Between a robot hand's palm and each finger sits a small yoke that joins two crossing axes, split down the finger's middle plane; this is one half, 2,000 a year. The bending axis, the datum, runs across the finger: its shaft ends in a 4.54 mm square 8.65 mm from the middle plane with an M2 screw in it, brings 1.0 N m at overload, and turns on a 13.2 mm wide module whose head reaches 8.6 mm from the axis. The spreading axis runs from front to back 16.5 mm further out: its shaft has 3.04 mm squares that end 8.65 mm before and behind the datum, takes an M2 screw from the back, brings 0.45 N m at overload, and its module, 13.2 mm long along the shaft plus a bearing boss 0.6 mm high at the back, and 14.3 mm wide, swings 18.5° each way; a soft pad covers the front.

Splitting the yoke through the spreading axis solves the assembly: the two halves close on that shaft from both sides, and each has half of a 3 mm square socket in its front and back walls. Those walls start 7.4 mm from the datum, 0.8 mm clear of the module and, at the back, 0.2 mm clear of its boss.

Below is a cheek 1.8 mm thick with a 4.5 mm socket, 1.3 mm deep, for the bending shaft, and a 2.2 mm hole for its screw. Both squares are pressed, so the half is milled from 7075-T6.

A split socket would open under torque. Two M1.6 threads therefore take screws from the other half, one of them only 3.9 mm below the spreading axis. Both stand in the back wall; the front socket has no screw, and holds its square by the press above and below it. From 15 mm up, the side wall is cut away at the front and thinned at the back, so the module can swing. The foot is round about the bending axis, the crown round about the spreading axis, and the front and side are stepped for the pad.

The model, in CadQuery:

```python
"""Knuckle half near."""

import math
import cadquery as cq

KNUCKLE_LENGTH = 16.5  # bend axis to spread axis
M16, M16_CORE = 1.6, 1.25
M2_CLEAR = 2.2
PIVOT_HEAD_H = 0.6
PIVOT_SEAT_D = 5.5
SMALL_SQUARE, LARGE_SQUARE = 3, 4.5  # the drive on each end of the shaft
SQUARE_R = 0.5
CHEEK_X, SOCKET_X = 7.4, 8.7  # inner face of a cheek, floor of its square socket
WING, WING_Y = 0.8, 3  # a pad's side: thickness, rear edge
FRONT_R = 1.5
TIE_TAP = 3.6
TIE_DRILL = 4.2
KNUCKLE_R, KNUCKLE_TOP, KNUCKLE_FOOT, KNUCKLE_FRONT = 4.9, 17.4, 8.9, 8.7
KNUCKLE_CROWN, KNUCKLE_FLARE = 6.3, (8.1, 15)
KNUCKLE_TIE, KNUCKLE_RIB = (8.3, 8.6), (6.6, 9.4)  # y, z of the screw and of the corner of its rib
SOCKET_TIE = (8.7, 12.6)  # a second screw keeps the split socket shut
KNUCKLE_PAD_Z = 12


def pocket(depth, y0, y1, z0, z1, radius):
    """A block from x = 0 to depth, with its edges along x rounded."""
    return (
        cq.Workplane("XY", origin=(0, y0, z0))
        .box(depth, y1 - y0, z1 - z0, centered=False)
        .edges("|X")
        .fillet(radius)
    )


def drill(depth, diameter, *spots):
    """Pins along x from the parting face, at spots (y, z)."""
    return cq.Workplane("YZ").pushPoints(spots).circle(diameter / 2).extrude(depth)


def near(x, y, z):
    return cq.selectors.NearestToPointSelector((x, y, z))


half, back, back_r = 9.2, 10, 3
r, top, heel = KNUCKLE_R, KNUCKLE_LENGTH + KNUCKLE_CROWN, 6
lean = math.radians(18)
corner, spread = r * math.tan(math.radians(36)), SMALL_SQUARE / 2
heel_y = corner + (r + heel) * math.tan(lean)

# side profile, round the bend axis at its lower end
body = (
    cq.Workplane("YZ")
    .moveTo(-r, 0)
    .threePointArc((0, -r), (r * math.cos(lean), -r * math.sin(lean)))
    .lineTo(heel_y, heel)
    .lineTo(back, heel)
    .lineTo(back, top)
    .lineTo(-KNUCKLE_FRONT, top)
    .lineTo(-KNUCKLE_FRONT, KNUCKLE_FOOT)
    .lineTo(-r, KNUCKLE_FOOT)
    .close()
    .extrude(half)
    .edges(near(half / 2, heel_y, heel))
    .fillet(1.5)
    .edges(near(half / 2, -r, KNUCKLE_FOOT))
    .fillet(1.5)
)

# rounded back
plan = (
    cq.Workplane("XY", origin=(0, 0, -r))
    .box(2 * half, 2 * back, r + top, centered=(True, True, False))
    .edges("|Z and >Y")
    .fillet(back_r)
)

# Seen from the front: square shoulders, and a round crown over the spread axis.
front = (
    cq.Workplane("XY", origin=(0, 0, -10))
    .box(2 * half, 22, KNUCKLE_TOP + 10, centered=(True, True, False))
    .union(
        cq.Workplane("XZ", origin=(0, 0, KNUCKLE_LENGTH))
        .circle(KNUCKLE_CROWN)
        .extrude(11, both=True)
    )
)
body = body.intersect(plan).intersect(front)

# room between the cheeks, leaving the rib for the screw
room = (
    cq.Workplane("YZ")
    .polyline([
        (-CHEEK_X, -r), (back, -r), (back, heel), (KNUCKLE_RIB[0], heel), KNUCKLE_RIB,
        (CHEEK_X, KNUCKLE_RIB[1] + 1.2), (CHEEK_X, top), (-CHEEK_X, top),
    ])
    .close()
    .extrude(CHEEK_X)
    .edges(near(CHEEK_X / 2, CHEEK_X, KNUCKLE_RIB[1] + 1.2))
    .fillet(1.5)
)
body = (
    body.cut(room)
    .cut(pocket(KNUCKLE_FLARE[0], -CHEEK_X, CHEEK_X, KNUCKLE_FLARE[1], top + 5, 1.5))
    .cut(pocket(half, -CHEEK_X, WING_Y, KNUCKLE_FLARE[1], top + 5, 1.5))
)

# seat for the pad's side
wing = (
    cq.Workplane("YZ", origin=(half - WING, 0, 0))
    .polyline([
        (-20, heel), (-r, heel), (-r, KNUCKLE_FOOT),
        (WING_Y, KNUCKLE_PAD_Z + 0.3), (WING_Y, top), (-20, top),
    ])
    .close()
    .extrude(WING)
    .edges(near(half - WING / 2, WING_Y, KNUCKLE_PAD_Z + 0.3))
    .fillet(2)
)

# The metal that a pad lies on.
pad_room = (
    cq.Workplane("XY", origin=(0, -KNUCKLE_FRONT, 0))
    .box(2 * (half - WING), KNUCKLE_FRONT + 20, top + 5, centered=(True, False, False))
    .edges("|Z and <Y")
    .fillet(FRONT_R)
)
pad = (
    cq.Workplane("XY", origin=(0, -20, KNUCKLE_FOOT))
    .box(40, 20 - r, top - KNUCKLE_FOOT, centered=(True, False, False))
    .cut(pad_room)
)
body = body.cut(wing).cut(pad)

# spread shaft's square, and the screw in its pivot
pivot = cq.Workplane("XZ", origin=(0, back, KNUCKLE_LENGTH))
body = (
    body.cut(pocket(spread, -12, SOCKET_X + 0.05, KNUCKLE_LENGTH - spread, KNUCKLE_LENGTH + spread, SQUARE_R))
    .cut(pivot.circle(PIVOT_SEAT_D / 2).extrude(PIVOT_HEAD_H))
    .cut(cq.Workplane("XZ", origin=(0, back, KNUCKLE_LENGTH)).circle(M2_CLEAR / 2).extrude(back))
)

# square socket on the bend axis, and its screw
s = LARGE_SQUARE / 2
body = body.cut(pocket(SOCKET_X, -s, s, -s, s, SQUARE_R)).cut(drill(half, M2_CLEAR, (0, 0)))

# blind tapped holes for the screws through the far half
body = (
    body.cut(drill(TIE_TAP, M16, KNUCKLE_TIE, SOCKET_TIE))
    .cut(drill(TIE_DRILL, M16_CORE, KNUCKLE_TIE, SOCKET_TIE))
)

result = body
```
